- Hand-opened cover over the tank and wing bays in a drone's upper side; four alike, two on each side.
- Datum: the hatch's middle lengthwise (x), vehicle centre line (y), ground (z).
- Opening: 706 mm long, from z 757.5 up to the roof's edge at y 240. Its two lower corners are rounded to 7 mm.
- Body shape to match: upright side at y 420 up to z 828, a slightly bulged shoulder to y 282, z 1005, then nearly level to the roof.
- Two torque hinges, 3 N·m each, with pins at y 240.7. Their leaves take M4 screws at x ±215.5 and ±245.5, y 261.5.
- Latch: quarter-turn, M16 body. Its cam hooks behind the head of a post at x 0, z 777.5, whose centre is 26.5 mm from the latch's.
- Must stay where it is left open.
- Sun and rain; 160 a year.

The cover has to continue the body's section, so it is that section carried straight along 701 mm. With no taper lengthwise, it fits the other side of the vehicle when turned end for end, and one tool makes all four. It is vacuum-formed from 2.5 mm ASA and trimmed.

The length leaves 2.5 mm at each end. At 40 K of warming the hatch grows 2.7 mm in all, about half at each end, so its ends don't jam. The hinge holes are 5.5 mm for M4 screws, for the same reason.

The lower corners have a radius of 5 mm, since the opening's are rounded to 7 mm. Square ones would have only 0.6 mm there when cold, and at 40 K of warming they would foul the opening by at least 0.4 mm. The radius leaves 2.5 mm there too. Warmed by 40 K, each corner moves 1.4 mm outward and 1 mm down from the pins, which is 1.7 mm in all, so at least 0.8 mm is left.

It weighs about 0.6 kg. Held level, that is about 1 N·m at the pins, and the two hinges hold 6 N·m, so it stays open.

The latch hole, 16.25 mm, lies 26.5 mm to one side of the middle, so the cam hooks behind the post's head. The bent shoulder stiffens the sheet, and no ribs are needed.

The part in CadQuery (millimetres):

```python
"""Hatch."""

import math
import cadquery as cq

SIDES = (-1, 1)
CLEAR = {3: 3.4, 4: 4.5, 5: 5.5, 6: 6.6, 8: 9, 10: 11, 12: 13, 16: 17.5}  # clearance holes, ISO 273
WALL = 2.5
SEAM = 1.5
SIDE_Y, BELT_Z = 420, 828
EAVE_Y, EAVE_Z, SHOULDER_BULGE = 282, 1005, 8
ROOF_Y = 240
ROOF_Z = 1007
BELT_R = 14
EAVE_R = 20
HATCH_L = 701
HATCH_Z = 760
HATCH_R = 5  # of the lower corners, which lie in an opening rounded to 7
SPAT_Y = 465
HINGE_RISE = 3
HINGE_HOLES = 15
HINGE_Y, ROOF_FALL = ROOF_Y + SEAM / 2, math.degrees(math.atan2(ROOF_Z - EAVE_Z, EAVE_Y - ROOF_Y))
HINGE_X = [s * (HATCH_L / 2 - 120) for s in SIDES]
CAM_THREAD = 16
KEEPER_AT = 26.5
TUBE = (25, 1.2)
HALF = TUBE[0] / 2
DECK_Z = 790
TOP_Z = DECK_Z - HALF
ROOF_RAIL_Y = 220


def hatch_body():
    """The right half of the body, drawn as its cross-section in (y, z)."""
    length = HATCH_L + 120
    dy, dz = SIDE_Y - EAVE_Y, BELT_Z - EAVE_Z
    chord = math.hypot(dy, dz)
    bulge = (
        (EAVE_Y + SIDE_Y) / 2 - dz / chord * SHOULDER_BULGE,
        (EAVE_Z + BELT_Z) / 2 + dy / chord * SHOULDER_BULGE,
    )
    ridge = (-50, EAVE_Z + (ROOF_Z - EAVE_Z) * (EAVE_Y + 50) / (EAVE_Y - ROOF_Y))
    return (
        cq.Workplane("YZ", origin=(-length / 2, 0, 0))
        .moveTo(SIDE_Y, BELT_Z)
        .lineTo(SIDE_Y, -50)
        .lineTo(-50, -50)
        .lineTo(*ridge)
        .lineTo(EAVE_Y, EAVE_Z)
        .threePointArc(bulge, (SIDE_Y, BELT_Z))
        .close()
        .extrude(length)
        .edges(cq.selectors.NearestToPointSelector((0, EAVE_Y, EAVE_Z)))
        .fillet(EAVE_R)
        .edges(cq.selectors.NearestToPointSelector((0, SIDE_Y, BELT_Z)))
        .fillet(BELT_R)
    )


def panel(body, edge):
    """A formed panel: the skin of a body, trimmed to its outline as seen from the side."""
    inside = (
        body.faces(">X")
        .wires()
        .toPending()
        .offset2D(-WALL, "intersection")
        .extrude(-(HATCH_L + 120), combine=False)
    )
    return body.cut(inside).intersect(edge)


# Its upper corners lie above the body
edge = (
    cq.Workplane("XY")
    .box(HATCH_L, SPAT_Y + 10, 300, centered=(True, False, False))
    .edges("|Y")
    .fillet(HATCH_R)
    .translate((0, ROOF_Y + SEAM, HATCH_Z))
)

latch_hole = (
    cq.Workplane("XZ", origin=(-KEEPER_AT, SIDE_Y, TOP_Z))
    .circle((CAM_THREAD + 0.25) / 2)
    .extrude(8, both=True)
)

# The screws in the hinges' moving leaves, square to the roof
hinge_plane = cq.Plane(cq.Location((0, HINGE_Y, ROOF_Z + HINGE_RISE), (1, 0, 0), -ROOF_FALL))
screw_holes = (
    cq.Workplane(hinge_plane)
    .pushPoints([(x + s * HINGE_HOLES, HINGE_Y - ROOF_RAIL_Y) for x in HINGE_X for s in SIDES])
    .circle((CLEAR[4] + 1) / 2)
    .extrude(-HINGE_RISE - 8)
)

result = panel(hatch_body(), edge).cut(latch_hole).cut(screw_holes)
```
